A robot's hollow plastic head, split into a front and a rear half, sits with its flat chin on top of a steel neck tube, 40 mm outside and 36 mm inside. This part forms the seat between them. The head's floor is 10 mm thick, with a 34 mm hole for leads and four M4 inserts, 8 mm deep, on a 29 mm radius. They lie at 45° to the plane of the split, two in each half. The screws come from below, outside the tube. A cover with a 74.8 mm bore must slide over this part. Somebody may push the head with 100 N at its centre, 114 mm above the chin. Yearly need: 200.

Both halves of the head have to stand on one true face, so I end the tube in a flat disc. It is laser-cut from 4 mm mild steel, welded to the tube and powder coated with it.

At 74 mm across it gives the chin the widest seat that still lets the cover pass, with 0.4 mm all round. The width matters because the push tips the head over the disc's edge: 100 N × 114 mm = 11.4 N m. The farthest screw then pulls with up to 105 N, a modest load for inserts in plastic.

Four 4.5 mm holes match the inserts, so two screws hold each half. With M4 × 12 screws, 4 mm of steel leaves 8 mm of thread, the inserts' full depth. The holes start almost 7 mm outside the tube's wall, clear of the weld. The 34 mm bore continues the head's lead hole.

The model, in build123d:

```python
"""Neck flange."""

import math
from build123d import *

MIN = Align.MIN
MID = Align.CENTER
UP = (MID, MID, MIN)


def polar(radius, angle):
    return (radius * math.cos(math.radians(angle)), radius * math.sin(math.radians(angle)))


CLEAR = {3: 3.4, 4: 4.5, 5: 5.5, 6: 6.6, 8: 9}  # clearance holes
FLANGE_D = 74
FLANGE_T = 4
FLANGE_R = 29
NECK_WAY = 34
HEAD_BOLTS = [polar(FLANGE_R, a) for a in (45, 135, 225, 315)]


def ring(bore, diameter, width):
    with BuildPart() as part:
        Cylinder(diameter / 2, width, align=UP)
        Hole(bore / 2)
    return part.part


with BuildPart() as flange:
    add(ring(NECK_WAY, FLANGE_D, FLANGE_T))
    with Locations(*HEAD_BOLTS):
        Hole(CLEAR[4] / 2)

result = flange.part
```
